When a pallet truck's forks touch down on something, the lifting chain goes slack and could climb off its sheave. Keep it in place, on 40 trucks a year. From the sheave's axis, the sheave's flanges reach 66 mm and the chain, 15 mm thick, lies with its outside at 67.5 mm over the top half. The sheave turns in a steel crosshead, 60 mm across its outer faces and 50 mm wide, whose top is 27 mm above the axis. On each outer face a round hub or pin head of 32 mm diameter surrounds the axis, and on one side a cable pulley runs 73 mm from the middle. Everything rises and falls with the ram. The chain must never rub on the part in normal running.

A slack chain weighs little, so this is a matter of gap, not strength. A strap bent from 3.04 mm S235 passes over the sheave 3 mm above the chain. If the chain lifts by those 3 mm, its inner edge is at 55.5 mm radius, still 10.5 mm deep between the flanges.

The strap is 24 mm wide over the chain and widens to the crosshead's full 50 mm at its feet. There two M5 screws on each side, 36 mm apart and 18 mm above the axis, stop it from tilting.

Arcs of 35 mm diameter in the lower edges of the feet clear the hub and the pin head by 1.5 mm. With 33 mm from the middle to its outer face, the strap stays well inside the cable pulley. Laser and brake suffice, and powder coating protects it.

The part in CadQuery (millimetres):

```python
"""Chain keeper. A strap close over the chain, which keeps it between the sheave's flanges when it is slack.

The sheave's axis runs along y at x = 0, z = 1142; z points up.
"""

import cadquery as cq

SHEET = 3.04
CLEAR = {3: 3.4, 4: 4.5, 5: 5.5, 6: 6.6, 8: 9, 10: 11, 12: 13.5, 16: 17.5}  # ISO 273 medium
ROD_TOP = 1049
SHEAVE_Z = 1142
CHAIN_R = 60
CHAIN_T = 15
CROSSHEAD = (50, 60, 120)
KEEPER_W = 24
KEEPER_GAP = 3
KEEPER_SCREW = (36, 1160)
PULLEY_HUB_D = 32

half, foot, top = CROSSHEAD[1] / 2 + SHEET, KEEPER_SCREW[1] - 8, SHEAVE_Z + CHAIN_R + CHAIN_T / 2 + KEEPER_GAP + SHEET
side = [(CROSSHEAD[0] / 2, foot), (CROSSHEAD[0] / 2, ROD_TOP + CROSSHEAD[2]), (KEEPER_W / 2, top - 20), (KEEPER_W / 2, top)]

inside = (
    cq.Workplane("XY", origin=(0, 0, foot))
    .box(CROSSHEAD[0], CROSSHEAD[1], top - SHEET - foot, centered=(True, True, False))
    .edges("|X and >Z")
    .fillet(SHEET)
)
outline = (
    cq.Workplane("XZ")
    .polyline(side + [(-x, z) for x, z in reversed(side)])
    .close()
    .extrude(half, both=True)
)
hub = cq.Workplane("XZ", origin=(0, 0, SHEAVE_Z)).circle((PULLEY_HUB_D + 3) / 2).extrude(half, both=True)
screws = (
    cq.Workplane("XZ", origin=(0, 0, KEEPER_SCREW[1]))
    .rarray(KEEPER_SCREW[0], 1, 2, 1)
    .circle(CLEAR[5] / 2)
    .extrude(half, both=True)
)

keeper = (
    cq.Workplane("XY", origin=(0, 0, foot))
    .box(CROSSHEAD[0], 2 * half, top - foot, centered=(True, True, False))
    .edges("|X and >Z")
    .fillet(2 * SHEET)
    .cut(inside)
    .intersect(outline)
    .cut(hub)
    .cut(screws)
)

result = keeper
```
